In a 51.2 V home battery, 200 A must pass from the first cell's M6 post to a copper block on the management board. Taken from the centre of the post's upright front face, the block's level top lies 85.45 mm up, with its M8 thread 34.2 mm back in the same vertical plane, and both places shift a little with the build. The earthed flange of a steel plate stands in between, 38 to 62 mm up and only 0.6 mm behind the post's face; bare live metal needs 2 mm of clearance, and the cabinet's front is 34 mm ahead. Density should stay under 2.5 A/mm²; 2,000 a year, for dry rooms.

A section of 30 × 3 mm carries 200 / 90 = 2.2 A/mm². ETP copper gives the conductivity, and laser cutting and folding need no tool of their own at 2,000 a year.

A straight bar would pass the earthed flange at 0.6 mm. Two 45° bends therefore step it 12 mm forward above the post, which leaves 12.6 mm. A third bend of 90° lays its end flat on the block. The first bend begins 17.5 mm above the post's centre, so the nut has a flat seat.

The slot at the post, 6.6 × 9.6 mm, runs across the bar; the one at the block, 9 × 13 mm, runs along it. Between them they take up sideways and fore-and-aft errors, so tightening pulls less on the post.

The bar is tinned against oxide in the joints. Epoxy, 0.3 mm thick, covers the rest, because a dropped tool could otherwise bridge it to the steel; the contact faces are masked.

The part in build123d (millimetres):

```python
"""Negative bar. From the first cell's post to the board."""

from build123d import *

DEPTH = 260
SHEET = 1.5
CLEAR = {3: 3.4, 4: 4.5, 6: 6.6, 8: 9}  # clearance hole by thread
SLOT = {4: 7, 6: 9.6, 8: 13}  # length of a slot that takes up the frame's tolerance, by thread
CASTOR_H = 70
FLOOR_Z = CASTOR_H + SHEET
BACK_Y = DEPTH / 2
STIFFENER = (370, 60, 6)
CELL_T = 71.7
CELL_H = 204.6
POLE_H = 2.6
ROWS = 8
LINER = 0.5
PAD_FITTED = 2.1
PITCH = CELL_T + LINER + 2 * PAD_FITTED
DECK_H = 24
DECK_Z = FLOOR_Z + STIFFENER[2] + DECK_H
STACK_H = ROWS * PITCH + LINER
STACK_Z, STACK_TOP = DECK_Z + STACK_H / 2, DECK_Z + STACK_H
ROW_Z = [STACK_Z + (row - (ROWS - 1) / 2) * PITCH for row in range(ROWS)]
RIB_H = 15
BAY_BACK = BACK_Y - SHEET - RIB_H
POLE_Y = BAY_BACK - LINER - CELL_H - POLE_H
BAR_W, BAR_T, BAR_END = 30, 3, 14
CRANK = [(0, -BAR_END), (0, 20), (-12, 32)]  # from the post outward, clear of the pressure plate
BMS_T = 2
BOARD_LIFT = 10
PILLAR_H = 25
TRAY_Z = STACK_TOP + PILLAR_H
BMS_Z = TRAY_Z + BOARD_LIFT
BLOCK, BLOCK_Y = (150, 16, 10), (-60, 25)  # copper bars on the board: current enters and leaves at opposite corners
BLOCK_TOP = BMS_Z + BMS_T + BLOCK[2]


def folded(points, t, r=None):
    """Section of a folded sheet: the metal lies left of the line through the points; r is the inside radius."""
    corners = [Vector(p) for p in points]
    with BuildSketch() as section:
        with BuildLine():
            Polyline(corners)
            offset(amount=t, side=Side.LEFT, kind=Kind.INTERSECTION)
        make_face()
        for a, b, c in zip(corners, corners[1:], corners[2:]):
            outside = (b - a).cross(c - b).Z > 0
            near, far = section.vertices().sort_by_distance(b)[:2]
            for vertex, more in ((near, outside), (far, not outside)):
                fillet(section.vertices().sort_by_distance(vertex)[0], (r or t) + t * more)
    return section.sketch


def make_main_bar(points, *slots):
    """A bar folded along points (y, z), with slots (place, thread): across the bar on a cell's M6 stud, along it elsewhere."""
    with BuildPart() as bar:
        with BuildSketch(Plane.YZ):
            add(folded(points, BAR_T))
        extrude(amount=BAR_W / 2, both=True)
        for place, d in slots:
            with BuildSketch(place):
                SlotOverall(SLOT[d], CLEAR[d], rotation=0 if d == 6 else 90)
            extrude(amount=BAR_T, mode=Mode.SUBTRACT)
    return bar.part


def front(x, y, z):
    return Location((x, y, z), (90, 0, 0))


y, z = BLOCK_Y[0] - POLE_Y, BLOCK_TOP - ROW_Z[-1]

result = make_main_bar([*CRANK, (CRANK[-1][0], z), (y + BAR_END, z)], (front(0, 0, 0), 6), (Pos(0, y, z), 8))
```
